Crews change a drone's batteries in the rain, with gloves on. To free one, they lift a locking pin by 4 mm, against a spring that reaches 6 N. This part is what they take hold of; 120 a year.

The pin's 3 mm stem comes up through the middle of a round barrel, 10.4 mm thick, and stands 4.5 mm above its top. Its last 6 mm carry an M3 thread. The barrel rises 11 mm from a lug on the battery case. When locked, the part must rest on the barrel's top and so set the pin's height. It should also keep grit off the barrel. The battery's side wall runs up past the part, and comes within 11 mm of the axis from z = 27 mm up, measured from the lug's underside; the lug is 6 mm thick. Above it the space is free.

Gloves need an edge to pull on. The head is 21 mm across and 6 mm high, on a 15 mm skirt, so a 3 mm ledge goes all round for the fingertips. A head over 22 mm would foul the battery's wall, which is 0.5 mm away once the knob is lifted.

The skirt hangs over the barrel. Its 11 mm bore leaves 0.3 mm all round and is 10.5 mm deep. The bore's ceiling lands on the barrel's top and sets the pin's height, while the skirt's edge stays 0.5 mm above the lug and covers the barrel's side.

From the ceiling an M3 thread goes 5 mm further up for the 4.5 mm of stem. The tap drill stops 2 mm below the top, so the head stays closed to rain.

The knob is 19 mm high and fully round. It is turned from 6061, hollowed from below and faced on top, with the hand's edges chamfered by up to 1.5 mm.

CAD program (build123d, mm):

```python
"""Lock knob. z = 0 is the skirt's edge, which is 6.5 mm above the lug's underside when locked."""

from functools import cache
from build123d import *

CORE = {2: 1.6, 3: 2.5, 4: 3.3, 5: 4.2}  # tap drills
RUN_OUT = 1.5  # drilled beyond a blind thread
LOCK_TOWER_H = 17
KNOB_D, KNOB_HEAD_D, KNOB_HEAD_H, KNOB_Z, KNOB_H, KNOB_BORE, KNOB_THREAD = 15, 21, 6, 6.5, 19, 11, 5
UNDER = (Align.CENTER, Align.CENTER, Align.MAX)
Z = Vector(0, 0, 1)


def facing(point, way=Z):
    """A place at point whose z axis looks along way."""
    return Plane(tuple(point), z_dir=way).location


def holes(places, d, depth):
    """Holes that go in against each place's z axis."""
    with Locations(*places):
        Cylinder(d / 2, depth, align=UNDER, mode=Mode.SUBTRACT)


def tapped(places, d, depth):
    """Blind threads, with the tap drill's run-out under them."""
    holes(places, d, depth)
    holes(places, CORE[d], depth + RUN_OUT)


def outline(points, radius=0):
    """A polygon with rounded corners."""
    turning = sum(a[0] * b[1] - b[0] * a[1] for a, b in zip(points, [*points[1:], points[0]]))
    with BuildSketch() as sketch:
        Polygon(*(points if turning > 0 else points[::-1]), align=None)
        if radius:
            fillet(sketch.vertices(), radius)
    return sketch.sketch


def turned(profile):
    """Revolves a profile of (radius, z) about the z axis."""
    revolve(Plane.XZ * outline(profile), Axis.Z)


def lock_knob_profile():
    body, head, neck = KNOB_D / 2, KNOB_HEAD_D / 2, KNOB_H - KNOB_HEAD_H
    return [(0, 0), (body - 0.5, 0), (body, 0.5), (body, neck), (head - 0.5, neck), (head, neck + 0.5), (head, KNOB_H - 1.5), (head - 1.5, KNOB_H), (0, KNOB_H)]


@cache
def make_lock_knob():
    depth = LOCK_TOWER_H - KNOB_Z
    with BuildPart() as knob:
        turned(lock_knob_profile())
        holes([facing((0, 0, 0), -Z)], KNOB_BORE, depth)
        tapped([facing((0, 0, depth), -Z)], 3, KNOB_THREAD)
    return knob.part


result = make_lock_knob()
```
